A plastic connector housing has a bore that can't be moulded with a ledge facing forward. This part goes in afterwards and becomes that ledge, so that a contact pushed in from behind stays in.

- Bore, measured back from a step that narrows it to 7.9 mm: 8.42 mm across for the first 4 mm, then flaring to 8.8 mm at 7.7 mm or more. The part enters from the flared end and stops at the step.
- Contact: a tube up to 5.4 mm across with two springy barbs. They fold to pass through, then spread to 7.9 mm across their corners and rest on the part's front face.
- Pull on the contact: 80 N toward the rear.
- The housing is polycarbonate, which cracks under high lasting stress.
- Damp outdoor air; 400,000 a year, two to each cable.

Lasting stress in the polycarbonate is the danger. A closed ring pressed in would load the bore by its full interference. I use an open ring instead: curled slightly wider than the bore and squeezed into its 8.42 mm, with a seam that never closes, so only its own spring pushes outward.

Stainless 301 strip in spring temper, 0.8 mm thick, resists the damp. The wall leaves a bore of about 6.8 mm: wide enough for the tube, narrow enough for the barbs' corners to catch by about half a millimetre. The ring is 4 mm long.

Friction alone shouldn't hold 80 N. At each end of the seam a tang, 1.2 mm wide, trails back past the ring and leans outward by 8°. It slides in easily, but a pull drives its tip into the plastic. That hold is to be tested.

The blank is stamped with its ends curled and its tangs set, then wrapped round a mandrel.

Flat ends would overload the polycarbonate. If the last 1.2 mm at each end were flat, its outer edge would lie 4.42 mm from the axis, 0.2 mm outside the bore's radius of 4.21 mm, and the spring would bear on those two sharp edges. So the ends and tangs are curled to the ring's own outside radius of 4.25 mm, in the stamping die, and only the tangs' tips stand out: 4.41 mm from the axis, where the flaring bore has a radius of about 4.28 mm. The spring still presses on the plastic there, and whether that cracks it in time is to be tested along with the hold.

The part in FreeCAD (millimetres):

```python
"""Retaining collar. A rolled spring ring whose seam stays open when it is pressed in; each end trails a tang that bites into the bore."""

import math

import FreeCAD as App
import Part
from FreeCAD import Vector

RETAINER_D = 8.5
RETAINER_T = 0.8
RETAINER_L = 4
TANG_AT, TANG_W, TANG_R, TANG_LEGS = 28, 1.2, 3.2, [(RETAINER_L + 0.1, -8), (0.9, 0)]  # degrees from the seam

X_AXIS = Vector(1, 0, 0)
Y_AXIS = Vector(0, 1, 0)


def folded(start, legs, radius, thickness, curl):
    """A strip that runs from start (y, z) through its legs toward -Y, the rear; the ring's front face is at y = 0.
    Its width is curled round the ring's axis, through curl degrees."""
    y, z = start
    t = thickness / 2
    section = Part.makeLine(Vector(0, y, z - t), Vector(0, y, z + t))
    pieces = []
    heading = 180
    for length, turn in legs:
        a = math.radians(heading)
        leg = Vector(0, math.cos(a), math.sin(a)) * length
        pieces.append(section.extrude(leg))
        section = section.translated(leg)
        if turn:
            to_centre = Vector(0, -math.sin(a), math.cos(a)) * math.copysign(radius + t, turn)
            centre = section.CenterOfMass + to_centre
            pieces.append(section.revolve(centre, X_AXIS, turn))
            section = section.rotated(centre, X_AXIS, turn)
        heading += turn
    pieces = [piece.revolve(Vector(), Y_AXIS, curl) for piece in pieces]
    return pieces[0].multiFuse(pieces[1:]).removeSplitter()


r = (RETAINER_D - RETAINER_T) / 2
tang_curl = math.degrees(TANG_W / r)  # a flat end would dig its outer edge into the bore
tang = folded((0, r), TANG_LEGS, TANG_R, RETAINER_T, tang_curl)

# The wall's section at the middle of the seam, turned to one end and rolled round to the other
r_in, r_out = r - RETAINER_T / 2, r + RETAINER_T / 2
wall = Part.Face(Part.makePolygon([
    Vector(0, 0, r_in),
    Vector(0, 0, r_out),
    Vector(0, -RETAINER_L, r_out),
    Vector(0, -RETAINER_L, r_in),
    Vector(0, 0, r_in),
]))
ring = wall.rotated(Vector(), Y_AXIS, TANG_AT).revolve(Vector(), Y_AXIS, 360 - 2 * TANG_AT)

tangs = [
    tang.rotated(Vector(), Y_AXIS, angle)
    for angle in (-TANG_AT, TANG_AT - tang_curl)
]

result = ring.multiFuse(tangs)
Part.show(result)
```
